The lever of a hand pump rocks on a pair of links, so that its plunger can run straight. Each pump has two, one on either side: 4,000 a year.

- Both pins are 8 mm in diameter and 76 mm apart. The upper one passes through the lever, the lower one through a fixed lug; both plates are 6 mm thick.
- The pins hold 16.6 mm between head and clip, for plate and both links together.
- The pair carries 3.9 kN of pull at each stroke.
- A round handle socket, 28 mm in diameter, is fixed to the lever with its axis 28 mm above the upper pin. At rest it lies square to the links and reaches 12 mm beyond the pin, the last 2 mm chamfered, on the side away from the plunger. The links must stop it once that end has tipped down by 45°.
- Exposed to oil and workshop dirt.

Two 5 mm plates and the 6 mm lever make 16 mm, which fits the pins' 16.6 mm with a little side play.

Each link is 18 mm wide with 8.2 mm holes. Beside a hole 9.8 x 5 = 49 mm² remain, so half of the 3.9 kN gives 40 MPa. S355 plate carries that many times over.

The stop costs no extra piece. A heel grows out of the upper eye and reaches about 18 mm from the pin, on the side away from the plunger. Its 9 mm flat lies along the socket's underside when the socket has tipped by 45°, so the blow is spread over a line rather than a corner. Both links have the heel and share the blow.

The outline is laser cut, which makes the heel free of extra work. The pin holes are drilled for a true bearing surface. The links are tumbled and painted.

The model, in OpenSCAD:

```openscad
// Link. Origin at the upper pin; the socket lands on the heel at the top of the stroke.

$fn = 96;

fork_slot = 6.4;
pin_hole = 8.2;
eye_r = 9;
lever_arm = 30;
lever_up = 14;
pump_swing = 40;
link_len = 76;
link_t = 5;
socket_d = 28;
link_swing = asin(lever_arm * (1 - cos(pump_swing)) / link_len);

reach = lever_up + socket_d / 2 - sqrt(pow(socket_d, 2) - pow(fork_slot, 2)) / 2;
swing = pump_swing + link_swing;
heel = [
    for (along = [2, 11])
        [along * cos(swing) + reach * sin(swing), reach * cos(swing) - along * sin(swing)]
];

module heel_plate() {
    polygon([[0, 0], [eye_r, -2 * eye_r], heel[1], heel[0], [0, eye_r]]);
}

module at_pins() {
    for (y = [0, -link_len])
        translate([0, y]) children();
}

linear_extrude(link_t)
    difference() {
        union() {
            hull() at_pins() circle(r = eye_r);
            heel_plate();
        }
        at_pins() circle(d = pin_hole);
    }
```
